A hollow plastic float sits beside a frame post, and this part carries it. Distances run outward from the post's axis.

- The post is a tube of 25 mm outside diameter. The part passes through it, is welded at both walls, and needs about 5 mm standing proud on the inner side.
- The float has a 19 mm hole, 269 mm long from pole to pole.
- A rubber pad 6 mm thick, with an 18.5 mm hole, lies at each pole. Each must end up squeezed to 5 mm.
- An M12 rod runs through the part. It draws a washer, 50 mm in diameter, against the outer end with about 10 kN, and its nut bears on the inner end through a washer.
- A knock of 250 N may strike the float across its axis, at mid-length.
- Exposed to sea water. Forty a year.

The part must fit a 19 mm hole outside and clear an M12 rod inside, so it is a tube. I choose 316L, the low-carbon grade for welding, 18 × 2 mm, with 0.5 mm of play in the float and 1 mm round the rod. It comes off the tube machine as a straight length, cut and chamfered.

Length sets the pads' squeeze: 5 + 25 + 5 + 269 + 5 = 309 mm. The washer stops on the tube's end, so tightening the rod cannot crush the float.

The knock acts 139.5 mm from the post's face: 250 × 139.5 / 363 mm³ = 96 MPa. The rod's pull adds 10,000 / 100 mm² = 100 MPa of compression. The sum, 196 MPa, is over the 170 MPa that annealed 316L is guaranteed to bear before it yields, though much of it reaches 220 MPa or more. So the tube must be bought annealed, with a certificate that shows a yield of at least 220 MPa. Even then 196 MPa is close, so a side-load test is due. The 0.5 mm outer chamfers ease the float on and leave 73 mm² of end face, at 137 MPa.

The part in CadQuery (millimetres):

```python
"""Float boss. z = 0 on its inner end, 17.5 mm inward of the post's axis; +Z runs outward."""

import cadquery as cq

TUBE_D = 25
CHAMFER = 0.5
FLOAT_L = 269
FLOAT_PAD_GAP = 5
BOSS_D = 18
BOSS_WALL = 2
BOSS_STUB = 5
BOSS_L = BOSS_STUB + TUBE_D + FLOAT_L + 2 * FLOAT_PAD_GAP
d = BOSS_D
bore = BOSS_D - 2 * BOSS_WALL
t = BOSS_L
edge = CHAMFER

disc = (
    cq.Workplane("XY")
    .circle(d / 2)
    .extrude(t)
    .edges("%CIRCLE")
    .chamfer(edge)
    .faces(">Z")
    .workplane()
    .hole(bore)
)

result = disc
```
